Air must not blow through the gap on the hinge side of an air shower's doors. There are two doors per cabin and 300 cabins a year, so 600 seals.

The frame has a rebate with a flat stop, 15 mm wide, facing the leaf. Measure from the rebate's corner: sideways across the stop, and forward from its face. The corner has a 2.5 mm inside radius, and the stop's free edge is rounded at 3.7 mm, so the stop is truly flat only from 2.5 to 11.3 mm. The shut leaf's edge is 7 mm across, and its inner face is 4 mm in front of the stop; the heel between them is rounded at 2 mm. The hinge axis is 3.5 mm across and 51 mm in front, so the leaf's heel slides sideways as the door shuts.

The rebate is 1835 mm high. At both ends the seal meets a cross seal at 45°; those begin 2.5 mm from the corner too, but their lips are rooted on the corner's side and lean away from it.

A light closer shuts the door, and a magnet must then find the leaf fully home, so the seal may not push it back noticeably. It is wiped daily with 70% isopropanol.

What decides the shape is how the heel moves. In the last 5° of closing it slides about 4 mm toward the jamb but comes only 0.5 mm nearer the stop. A lip that leaned against this would be caught and rolled up. This one is rooted at the far edge of its foot and leans toward the jamb, so the heel strokes it flat.

The lip's tip stands 6 mm off the stop in a gap of 4, but it lies only 0.5 mm inside the leaf's edge, where the heel is rounded. That leaves 1.4 mm of overlap to take up errors in hanging the door. Between the mitres, only this thin lip touches the leaf; the root is 2.6 mm high and stays clear, so nothing solid holds the door off its magnet.

The foot is 11 mm wide and 0.8 mm thick, and is glued to the stop from 2.5 mm outward, clear of the corner's radius. But it ends at 13.5 mm, and the stop is flat only to 11.3: the last 2.2 mm of a flat foot, which carry the lip's root, would stand up to 0.7 mm off the steel. So the underside is drawn down there to follow the stop's 3.7 mm radius, and the root is glued down too. The profile is EPDM, which suits isopropanol. It is sawn to 1830 mm with both ends mitred at 45° to meet the cross seals. Their lips lean the other way, so the profiles don't match there: with the door shut, the hollows under the two lips would open into each other by about 6 mm² at each bare mitre. So each mitre is filled, right up to the leaf, with a soft sealant that bonds to EPDM, left to set with the door shut on a release film. It thus takes the shape of the shut gap, and doesn't hold the door off its magnet.

The part in build123d (millimetres):

```python
"""Hinge seal. x = 0 lies 2.5 mm across from the rebate's corner, y = 0 on the stop's face with -y forward, and z = 0 at mid height."""

from build123d import *

HEIGHT = 2100
ROOF = 140
BASE = 25
CEILING = HEIGHT - ROOF
T = 1.2  # sheet thickness
R_LONG = 2.5  # inside radius of the full-height folds
CORNER = T + R_LONG  # their outside radius
FRAME_DEPTH = 70
FRAME_HEIGHT = CEILING - BASE
FRAME_FACE = 50
STOP = 15
MID_RAIL = 100
SEAL_WALL = 0.8
DOOR_SEAL_X = FRAME_FACE + R_LONG
WIPER_FOOT, WIPER_ROOT, WIPER_TIP = 11, (9.5, 2.6), (5, 6)  # on the hinge side the lip leans the way that the leaf's heel sweeps
STOP_FLAT = STOP - CORNER - R_LONG  # from x = 0 to where the stop's free edge begins to round off
FOOT_DROP = CORNER - (CORNER**2 - (WIPER_FOOT - STOP_FLAT) ** 2) ** 0.5  # the foot follows that edge down, so that the lip's root lies on steel
HINGE_SEAL = [(0, 0), (0, -SEAL_WALL), (WIPER_ROOT[0], -SEAL_WALL), (WIPER_ROOT[0], -WIPER_ROOT[1]), (WIPER_TIP[0], SEAL_WALL - WIPER_TIP[1]),
              (WIPER_TIP[0], -WIPER_TIP[1]), (WIPER_FOOT, -WIPER_ROOT[1]), (WIPER_FOOT, FOOT_DROP)]
JAMB_SEAL = FRAME_HEIGHT - 2 * DOOR_SEAL_X


def member(section, length):
    """A length of section along z, mitred at both ends."""
    with BuildPart() as part:
        extrude(section, length / 2, both=True)
        with BuildSketch(Plane.XZ):
            Polygon((0, -length / 2), (MID_RAIL, MID_RAIL - length / 2), (MID_RAIL, length / 2 - MID_RAIL), (0, length / 2), align=None)
        extrude(amount=2 * FRAME_DEPTH, both=True, mode=Mode.INTERSECT)
    return part.part


outline = HINGE_SEAL
length = JAMB_SEAL

with BuildSketch() as section:
    with BuildLine():
        Polyline((STOP_FLAT, 0), *outline)
        TangentArc((STOP_FLAT, 0), outline[-1], tangent=Vector(1, 0))
    make_face()

result = member(section.sketch, length)
```
